In a small servo, an intermediate gear turns on a fixed steel pin. The pin's lower end is held in a deck; this part holds its upper end in the glass-filled nylon cover. Datum: the part's face toward the gear.

- Pin: 1.99 mm across, reaching 2.3 mm past the datum. It does not turn, and slides in when the cover is fitted blind.
- Cover: a round seat of 3.4 mm that begins 0.4 mm behind the datum and is 2.1 mm deep.
- The gear's hardened end face lies 0.1 mm from the datum and may rub on it at up to 960 rpm, greased.
- Side load from the pin about 90 N at motor stall, with shocks from the car's wheels.
- 20,000 a year.

A 2 mm pin straight in the nylon would press on it with 90 / (2 x 2.1) = 21 MPa, and the gear would rub on plastic. A brass bush 3.43 mm across lowers the pressure to about 12 MPa and gives the gear a metal face to run on.

C360 turns freely from bar, and the bore is reamed to 2 mm in the same setting, which leaves 0.01 mm on the pin. The body is 0.03 mm larger than its seat. Plain, it would hold by that squeeze alone, 0.015 mm a side, which nylon loses as it creeps. So a straight knurl, 3.5 mm across its crests, bites 0.05 mm a side into the nylon, and the bush stays put. Its 22 ridges, 0.5 mm apart, are rolled before the bore is drilled, so that the bore stays round. They are 1 mm long: the plain end beyond them starts the bush straight in its seat, and 0.4 mm beside the flange is left free for the knurling wheel. Even if the nylon doesn't fill the grooves, the pressure on it rises only to about 15 MPa.

A flange 4.2 mm across and 0.4 mm thick seats against the cover. It sets the depth when the bush is pressed in and carries the gear's thrust. The bore's mouth has a 0.2 mm chamfer to catch the pin, and the far end of the body is chamfered to enter its seat.

The part in build123d (millimetres):

```python
"""Tower bush, drawn upside down: its face toward the gear lies on z = 0, the body below it."""

from build123d import *

TOWER_BORE = 2
PIN_CHAMFER = 0.2
TOWER_BUSH_D = 3.4
BUSH_L = 2.1
BUSH_LIP = 0.4
BUSH_FLANGE_T = 0.4
SEAT_GRIP = 0.03
KNURL_D = 3.5  # over its crests
KNURL_L = 1
KNURL_GAP = 0.4  # from the flange, for the knurling wheel
KNURL_RIDGES = 22
KNURL_DEPTH = 0.13  # from crest to root
DOWN = (Align.CENTER, Align.CENTER, Align.MAX)
bore = TOWER_BORE
seat_d = TOWER_BUSH_D

with BuildPart() as bush:
    Cylinder((seat_d + SEAT_GRIP) / 2, BUSH_FLANGE_T + BUSH_L, align=DOWN)
    chamfer(bush.edges().group_by(Axis.Z)[0], PIN_CHAMFER)
    with Locations((0, 0, -BUSH_FLANGE_T - KNURL_GAP)):  # straight knurl that bites into the nylon
        Cylinder(KNURL_D / 2, KNURL_L, align=DOWN)
    with BuildSketch(Plane.XY.offset(-BUSH_FLANGE_T - KNURL_GAP)):  # its grooves
        with PolarLocations(KNURL_D / 2, KNURL_RIDGES):
            RegularPolygon(KNURL_DEPTH, 4)
    extrude(amount=-KNURL_L, mode=Mode.SUBTRACT)
    Cylinder(seat_d / 2 + BUSH_LIP, BUSH_FLANGE_T, align=DOWN)
    CounterSinkHole(bore / 2, bore / 2 + PIN_CHAMFER, counter_sink_angle=90)

result = bush.part
```
